Design the shaft on which a robot thumb swings; its drive reaches it through a slipping clutch. 600 a year. Datum x = 0: rear face of the fixed block that carries it.

- Block: 5 mm bore, x = 0 to 10.
- Thumb arm, behind: 5 mm bore, 8.5 mm deep from x = -0.1; a 2 mm cross pin at x = -5 joins it to the shaft.
- Clutch, in front, in this order: friction washer, 0.5 mm; crank, x = 12.15 to 15.15; friction washer, 0.5 mm; plate, 1 mm, whose hole has flats 4.15 mm apart and must not turn on the shaft; two disc springs, 0.57 mm each when set; M5 lock nut, 6.2 mm high. All are 10 mm across round the shaft, with bores of 5 to 5.2 mm, nut apart.
- The springs press with 310 N, and the first washer needs a firm seat.

The clutch passes 0.85 N m. A handshake puts 700 N across the shaft, about 2 mm inside the block.

Across a 5 mm shaft, 700 N at 2.1 mm from the thumb arm's face is 1.5 N m of bending, or about 120 MPa. Tempered 42CrMo4 takes that easily, and also makes a good M5 thread. The shaft is turned, and blackened against rust.

It is 4.96 mm across, to run in the block's bore. A collar, 10 mm across and 1.55 mm thick, begins 0.1 mm in front of the block. It is the clutch's fixed face and puts the crank at its given place.

From x = 15.25 to the end, two flats 4 mm apart key the pressure plate, so the crank slips between faces that turn with the shaft. The thread begins beyond the plate, at x = 16.65, and 1 mm of shaft stands out of the lock nut.

At the other end the shaft reaches 8 mm into the thumb arm, with a 2 mm hole for the cross pin.

The part in CadQuery (millimetres):

```python
"""Thumb shaft. It lies along z here: the brief's x = 0 is z = 100, and x runs across the shaft."""

import cadquery as cq

FIT = 0.04
PLATE_T = 1
LINK_T = 1.5
PIVOT = 2
ACTUATOR_W = 12
BRIDGE_X, BRIDGE_T, THUMB_SHAFT, THUMB_PIN = 100, 10, 5, 95
CRANK_T = 3
CLUTCH_D = 10
CLUTCH_LINING = 0.5
CLUTCH_FLATS = 4
DISC_SET = 0.57
LOCK_NUT_H = 6.2


def top_at(z):
    return cq.Workplane("XY", origin=(0, 0, z))


def flats(across_flats, z, length):
    """What is milled from a shaft to leave two flats that face along x."""
    return top_at(z).rarray(across_flats + 4, 1, 2, 1).rect(4, across_flats).extrude(length)


CARRIER_FACE = BRIDGE_X - 0.1
SWING_X = BRIDGE_X + BRIDGE_T + ACTUATOR_W / 2
CRANK_X = SWING_X - LINK_T / 2 - 0.1 - CRANK_T
CLUTCH_PLATE_X = CRANK_X + CRANK_T + CLUTCH_LINING
LOCK_NUT_X = CLUTCH_PLATE_X + PLATE_T + 2 * DISC_SET
THUMB_SHAFT_END, THUMB_FLATS_X = LOCK_NUT_X + LOCK_NUT_H + 1, CLUTCH_PLATE_X - 0.4
THUMB_SHAFT_START = CARRIER_FACE - 8
COLLAR_START, COLLAR_END = BRIDGE_X + BRIDGE_T + 0.1, CRANK_X - CLUTCH_LINING

shaft = (
    top_at(THUMB_SHAFT_START)
    .circle((THUMB_SHAFT - FIT) / 2)
    .extrude(THUMB_SHAFT_END - THUMB_SHAFT_START)
    .faces("<Z").edges().chamfer(0.4)
    .faces(">Z").edges().chamfer(0.5)
)
collar = top_at(COLLAR_START).circle(CLUTCH_D / 2).extrude(COLLAR_END - COLLAR_START)
cross_pin = cq.Workplane("XZ", origin=(0, 0, THUMB_PIN)).circle(PIVOT / 2).extrude(THUMB_SHAFT, both=True)

result = (
    shaft
    .union(collar)
    .cut(flats(CLUTCH_FLATS, THUMB_FLATS_X, THUMB_SHAFT_END - THUMB_FLATS_X))
    .cut(cross_pin)
)
```
